Please design the terminal that joins an unstripped wire to a circuit board when a punch tool drives the wire down. Heights are in mm above the board's top.

Copper is 0.51 to 0.64 across. The wire comes to rest with its centre at about 5.6. The board is 1.0 thick, with a 1.0 plated hole for soldering; the terminal must stand upright there unaided until then. Neighbours stand at 3.81 centres.

A plastic post surrounds the upper part: from 4.4 up, its groove is 0.6 wide and 2.7 long, growing to 2.77 at 8.2. Below 4.4 the space is 1.0 wide. The end posts stop at 10.7.

The wire pushes down with up to 100 N, and the joint carries 1.5 A. Our press tools cannot punch a slot narrower than 0.8 of the metal's thickness. We need 16,000,000 a year.

A slot narrower than the copper cuts the insulation and keeps squeezing the wire. In 0.5 strip the press tool allows 0.4, which is 0.11 under the thinnest wire. Spring-temper phosphor bronze gives the squeeze; the fork is stamped, then tinned for joint and solder.

The mouth opens to 1.4. The parallel slot runs from 4.7 to 8.0, so the wire rests well inside it, and ends in a teardrop eye. The tines narrow at the waist to spread the stress: 10 N, the estimate for thin wire, at 3.7 above the eye gives 37 / 0.11 = 340 MPa. Thick wire spreads the 2.6 heads until the groove backs them.

Shoulders 3.1 wide pass the 100 N into the board. The 0.95 x 0.5 tail measures 1.07 across its corners, tight enough in the 1.0 hole to stand unaided.

The part in CadQuery (millimetres):

```python
"""Fork. Y runs up from the board's top; the heights in the constants count from 2.3 below it."""

import cadquery as cq

PLAY = 0.1
LEDGE_Z = 6.7
BOARD_Z = 1.3
BOARD_T = 1
DECK_Z = BOARD_Z + BOARD_T
FORK_T, FORK_SLOT, MOUTH_Z, MOUTH_W, FORK_TOP = 0.5, 0.4, 10.3, 1.4, 11.3
FORK_W, WAIST_W, HEAD_W, TIPS_W, HEAD_Z = 3.1, 1.9, 2.6, 2.2, 10.5  # tines of even strength, whose heads the groove backs
EYE_D, EYE_Z, WINDOW_Z = 0.8, 4.2, 7  # a teardrop under the slot
TAIL_W, TAIL_OUT = 0.95, 0.5  # the tail's corners are 0.07 tight in the plated hole, which holds the fork upright for soldering


def fork_edge():
    """The outer edge of a fork from the point of its tail to the tip of a tine, its shoulder on y = 0."""
    point = BOARD_Z - TAIL_OUT
    edge = [(TAIL_W / 4, point), (TAIL_W / 2, BOARD_Z), (TAIL_W / 2, DECK_Z), (FORK_W / 2, DECK_Z), (FORK_W / 2, EYE_Z),
            (WAIST_W / 2, LEDGE_Z), (HEAD_W / 2, HEAD_Z), (TIPS_W / 2, FORK_TOP)]
    return [(x, z - DECK_Z) for x, z in edge]


def fork_slot():
    """The inner edge of a tine from the mouth down to the eye."""
    return [(x / 2, z - DECK_Z) for x, z in ((MOUTH_W, FORK_TOP), (FORK_SLOT, MOUTH_Z), (FORK_SLOT, WINDOW_Z), (EYE_D, EYE_Z))]


half = fork_edge() + fork_slot()
fork = (
    cq.Workplane("XY")
    .polyline(half + [(-x, y) for x, y in reversed(half)])
    .close()
    .extrude(FORK_T)
    .edges("|Z")
    .filter(lambda e: abs(e.Center().x) > MOUTH_W / 2 + PLAY)
    .fillet(FORK_T / 2)
)
eye = cq.Workplane("XY").center(0, EYE_Z - DECK_Z).circle(EYE_D / 2).extrude(FORK_T)

result = fork.cut(eye)
```
